Please design the ring that holds a clear dome on the end of an underwater vehicle's pressure hull.

Datum: centre of the hull's end face, z outward. The dome is 86 mm across, with a flange 98 mm across and 5 mm thick that lies on the face over an O-ring. The O-ring pushes out with about 400 N. The end face is 124 mm wide and 100 mm high, with an arched crown of radius 62 top and bottom, about 73 mm wide where it meets the shoulders and cut off at 122 mm. It has six M4 threads on radius 54.5, at 30 degrees and every 60 from there. Four M6 studs come through at (±49, ±40); their nuts pull the hull together through your part, with about 3 kN each.

The dome's centre is at z = 9, and a camera there looks up to 90 degrees sideways, so stay low. Sea water to 305 m, 80 a year.

The ring clamps a brittle flange and also passes 12 kN of stud load to the hull, so the two must not meet. A recess puts the ring's metal on the hull's face, so that the studs press on metal and not on acrylic. Were it 5 mm deep, equal to the flange, a flange even 0.05 mm over size would take the studs' load. So the recess is 5.1 mm deep, +0.05/0, and I ask the dome's designer to hold the flange to 5 ±0.05 mm. That leaves the flange 0.05 to 0.2 mm, and the O-ring, squeezed 0.5 mm when the flange lies on the face, keeps at least 0.3 mm. The recess is 98.6 mm across, which leaves the flange 0.3 mm all round.

Above it a lip 6.9 mm thick reaches in to an opening of 87 mm, 0.5 mm clear of the dome. The total of 12 mm ends 3 mm beyond the dome's centre, so it cuts the picture near its middle when the camera is turned a full 90 degrees. The opening's edge has a 1.5 mm bevel.

The outline follows the end face, which gives the corner studs full support. A standard M6 nut's face may be only 8.9 mm across, which leaves about 28 mm² round the hole; 3 kN on that is 107 MPa, well within 6061-T6. It is milled from plate, with plain 4.5 and 6.6 mm holes, then hard anodised against the sea.

The model, in build123d:

```python
"""Dome ring."""

import math
from functools import cache
from build123d import *

CLEAR = {2: 2.4, 2.5: 2.9, 3: 3.4, 4: 4.5, 5: 5.5, 6: 6.6, 8: 9}
CORNERS = [(-1, -1), (1, -1), (-1, 1), (1, 1)]  # signs of x and y for the four corners of the end face
HULL_W, HULL_H, HULL_CORNER, CROWN_R, CROWN_H, CROWN_W = 124, 100, 4, 62, 122, 80
STUD_X = 49
STUD_Y = 40
DOME_FLANGE_T, FLANGE_PLAY = 5, 0.1  # keeps the studs' load off the flange: recess 5.1 +0.05/0, flange 5 ±0.05
RING_T, RING_OPENING, RING_RECESS, RING_SCREW_R, RING_BEVEL = 12, 87, 98.6, 54.5, 1.5


def polar(radius, angle, x=0, y=0):
    return x + radius * math.cos(math.radians(angle)), y + radius * math.sin(math.radians(angle))


def four(x, y):
    return [(sx * x, sy * y) for sx, sy in CORNERS]


BASE = (Align.CENTER, Align.CENTER, Align.MIN)
STUDS = four(STUD_X, STUD_Y)
RING_SCREWS = [polar(RING_SCREW_R, 30 + 60 * k) for k in range(6)]


@cache
def hull_section():
    with BuildSketch() as section:
        Circle(CROWN_R)
        Rectangle(CROWN_W, CROWN_H, mode=Mode.INTERSECT)
        RectangleRounded(HULL_W, HULL_H, HULL_CORNER)
        fillet([v for v in section.vertices() if abs(abs(v.Y) - HULL_H / 2) < 0.01 and abs(v.X) < CROWN_W / 2], HULL_CORNER + 2)
    return section.sketch


with BuildPart() as ring:
    extrude(hull_section(), RING_T)
    Hole(RING_OPENING / 2)
    chamfer(ring.faces().sort_by(Axis.Z)[-1].inner_wires()[0].edges(), RING_BEVEL)
    Cylinder(RING_RECESS / 2, DOME_FLANGE_T + FLANGE_PLAY, align=BASE, mode=Mode.SUBTRACT)
    with Locations(RING_SCREWS):
        Hole(CLEAR[4] / 2)
    with Locations(STUDS):
        Hole(CLEAR[6] / 2)

result = ring.part
```
